Handle on the side of an indoor busway switch, worked from the floor with a hooked pole. Sizes in mm from the shaft's axis on the handle's seat; "along" is toward its main eye.

- Shaft end: 14 diameter, 9 across flats that run along, M6 thread.
- Travel: 80°, from 48° below forward (off) to 32° above. Peak 6.7 N m before friction; the pole may need 120 N at most. A 150 N pull must do no damage.
- Pole hook: up to 18.
- Stop pins, 8 diameter: 22 along, 12.5 below (off); 27 along, 30.5 above (on).
- Interlock link: 5 pin, 13 back, 12 below.
- Padlock when off: 8 shackle, through a fixed tab's 19 x 9 slot, 37.5 along, 16.5 above, 18.75 outward.
- Room: 124 forward of the axis, 70 outward. The busway housing's face is 56 behind the axis, its shape there unknown.
- 3,000 a year.

An eye 87.5 mm from the axis needs 6.7 / 0.0875 = 77 N, which leaves room for friction under 120 N. The short arm's eye, at 42.7 mm, needs 157 N and misses the limit, so the pole must push the long arm up to close. Both eyes are 22 mm for the 18 mm hook.

The handle is 3 mm S355, laser-cut, bent and zinc plated, 35 mm wide. The long arm steps 34.5 mm outward. Its riser has two 19 x 9 mm slots; the upper one faces the tab for the padlock.

The slotted riser is the weak section. Its slots leave three bars, 5.5, 6 and 5.5 mm wide, and a 150 N pull 55 mm beyond twists them. Twisted freely, they reach 8,250 / (0.24 x 17 x 3²) = 225 MPa in shear, past the 205 or so at yield; their joined ends help, but by how much is unproven. The lower slot faces no tab and must be left out before the handle is made: the bars are then 20.5 and 5.5 mm wide and reach 8,250 / ((0.3 x 20.5 + 0.24 x 5.5) x 3²) = 123 MPa; to be tested.

A lobe carries the link's pin. The short arm's end swings 2.7 mm behind the housing's face and must be shortened if the housing is flat there.

The model, in CadQuery:

```python
"""Handle, with X along, Y above and -Z outward from the seat."""

import cadquery as cq

PLATE = 3
HANDLE_W = 35
HANDLE_OFFSET = 9
EYE_D = 22
LONG_ARM, SHORT_ARM = (32, 87, 37.5), (-23, -40.2, 25)  # riser, eye, height
LOCK_SLOT, LOCK_ROWS = (19, 9), (HANDLE_OFFSET + 7.5, HANDLE_OFFSET - 7.5)  # the slots end short of the bends
SHAFT_D = 14
HANDLE_FLATS = 9
LINK_PIN = (-13, -12)
PIN_TAIL_D = 5


def outline(*corners):
    """Polygon; a third number rounds that corner."""
    face = cq.Sketch().polygon([corner[:2] for corner in corners + corners[:1]])
    for x, y, r in (corner for corner in corners if len(corner) == 3):
        face = face.reset().vertices(cq.selectors.NearestToPointSelector((x, y, 0))).fillet(r)
    return face.reset()


def double_d(d, flats):
    return cq.Sketch().circle(d / 2).rect(2 * d, flats, mode="i")


mid, half = PLATE / 2, HANDLE_W / 2
(long_rise, long_eye, long_h), (short_rise, short_eye, short_h) = LONG_ARM, SHORT_ARM
low = HANDLE_OFFSET - half
inside_r, outside_r = PLATE, 2 * PLATE

section = outline(
    (short_eye - half, PLATE - short_h),
    (short_rise - mid, PLATE - short_h, inside_r),
    (short_rise - mid, 0, outside_r),
    (long_rise + mid, 0, outside_r),
    (long_rise + mid, PLATE - long_h, inside_r),
    (long_eye + half, PLATE - long_h),
    (long_eye + half, -long_h),
    (long_rise - mid, -long_h, outside_r),
    (long_rise - mid, -PLATE, inside_r),
    (short_rise + mid, -PLATE, inside_r),
    (short_rise + mid, -short_h, outside_r),
    (short_eye - half, -short_h),
)
strip = cq.Workplane("XZ", origin=(0, HANDLE_OFFSET, 0)).placeSketch(section).extrude(half, both=True)

rounded_ends = (
    cq.Workplane("XY")
    .center((long_eye + short_eye) / 2, HANDLE_OFFSET)
    .rect(long_eye - short_eye + HANDLE_W, HANDLE_W)
    .extrude(-long_h)
    .edges("|Z")
    .fillet(half - 0.1)
)

# lobe for the link, and the pointer
lobe = (
    cq.Workplane("XY")
    .placeSketch(outline((16, low), (2, -15, 8), (-14, -18.5, 6), (-22, -15), (-36, -15, 1),
                         (-32, low - 2), (short_rise + 4.5, low - 2), (short_rise + 4.5, low)))
    .extrude(-PLATE)
)

shaft_hole = (
    cq.Workplane("XY")
    .placeSketch(double_d(SHAFT_D + 0.15, HANDLE_FLATS + 0.2))
    .extrude(-long_h)
)
pin_hole = cq.Workplane("XY").pushPoints([LINK_PIN]).circle(PIN_TAIL_D / 2 + 0.05).extrude(-long_h)
eyes = (
    cq.Workplane("XY")
    .pushPoints([(long_eye, HANDLE_OFFSET), (short_eye - 1.5, HANDLE_OFFSET)])
    .circle(EYE_D / 2)
    .extrude(-long_h)
)

# for padlocks
lock_slots = (
    cq.Workplane("YZ", origin=(long_rise, 0, 0))
    .pushPoints([(y, -long_h / 2) for y in LOCK_ROWS])
    .slot2D(*LOCK_SLOT, angle=90)
    .extrude(mid, both=True)
)

result = (
    strip.intersect(rounded_ends)
    .union(lobe)
    .cut(shaft_hole)
    .cut(pin_hole)
    .cut(eyes)
    .cut(lock_slots)
)
```
